A monitor stand has a carrying handle that pulls out 45 mm on two round steel legs. Each leg slides in one of these guides on the side of the steel column. Left and right are to be the same piece, turned over, so 200,000 a year.

Datum: the column's flat side and the leg's axis, at the guide's mid-height. The leg is 6 mm across and its axis is 5 mm off the side. With the handle in, the grip rests on the guide 15 mm above mid-height, and the leg's 9 mm head, its edges rounded by 0.4 mm, waits 60 mm below it; the head must stop the handle when it is out. Two M3 threads in the column lie 8.5 mm in front of the leg's axis and 16 mm apart, in collars 5 mm across that stand out 1 mm. A rubber button, 6 mm across and 2.5 mm high, is stuck on the column behind the leg and must press on it. A shell leaves 11 mm off the side. Each guide takes 53 N in carrying, and 158 N in the strength test.

Steel has to slide in it quietly and without oil, so I mould the guide in acetal. It is 30 mm long: the grip lands on its top, and the leg's head meets its lower end after exactly 45 mm.

The bore is made by a side core and tapers from 6.85 to 6.22 mm, which leaves the leg at least 0.2 mm of play. At the stop the head's flat, 8.2 mm across, bears on at least 16 mm2, so 158 N gives about 10 MPa.

The body is 10 mm deep, inside the shell's 11 mm. On the column's side a window of 7 x 8 mm opens into the bore for the rubber button. With the leg in the middle of the bore, its surface is 2 mm off the column and the button is 2.5 mm high, so it is squeezed by 0.5 mm. The button pushes the leg outward, though: at mid-height the bore is 6.54 mm and lets it go by up to 0.27 mm. At least 0.23 mm of squeeze is left, so the button still presses on the leg.

A flange 4 mm thick has two 3.6 mm screw holes, with recesses of 5.5 mm that drop over the collars and let the guide lie flat.

CAD program (CadQuery, mm):

```python
"""Handle guide."""

import cadquery as cq

DRAFT = 1
SHEET = 2  # thickness of the column's steel
COLLAR_D = 3 + SHEET
COLLAR_H = 1
M3_CLEAR = 3.6
SPINE_W = 79
LEG_X = 44.5
LEG_Y = -19.5
LEG_D = 6
GUIDE_L, GUIDE_T, GUIDE_SCREW_Y, GUIDE_PITCH = 30, 4, -11, 16

bore, reach = LEG_X - SPINE_W / 2, GUIDE_SCREW_Y - LEG_Y
screws = [(reach, -GUIDE_PITCH / 2), (reach, GUIDE_PITCH / 2)]

flange = (
    cq.Workplane("XY", origin=(reach / 2 + 2, 0, 0))
    .placeSketch(cq.Sketch().rect(reach + 4, GUIDE_L).vertices().fillet(1))
    .extrude(GUIDE_T, taper=0.6)
)
guide = (
    cq.Workplane("XY")
    .rect(2 * bore, GUIDE_L)
    .extrude(2 * bore, taper=0.6)
    .union(flange)
    .faces(">Z")
    .edges("|Y")
    .fillet(4.2)
)

# window for the rubber that holds the leg
window = (
    cq.Workplane("XY")
    .placeSketch(cq.Sketch().rect(7, 8).vertices().fillet(1))
    .extrude(3, taper=3)
)
guide_bore = (
    cq.Workplane("XZ", origin=(0, GUIDE_L / 2, bore))
    .circle((LEG_D + 0.85) / 2)
    .extrude(GUIDE_L, taper=0.6)
)
collars = (
    cq.Workplane("XY")
    .pushPoints(screws)
    .circle((COLLAR_D + 0.5) / 2)
    .extrude(COLLAR_H + 0.1, taper=DRAFT)
)
holes = cq.Workplane("XY").pushPoints(screws).circle(M3_CLEAR / 2).extrude(5)

result = guide.cut(window).cut(guide_bore).cut(collars).cut(holes)
```
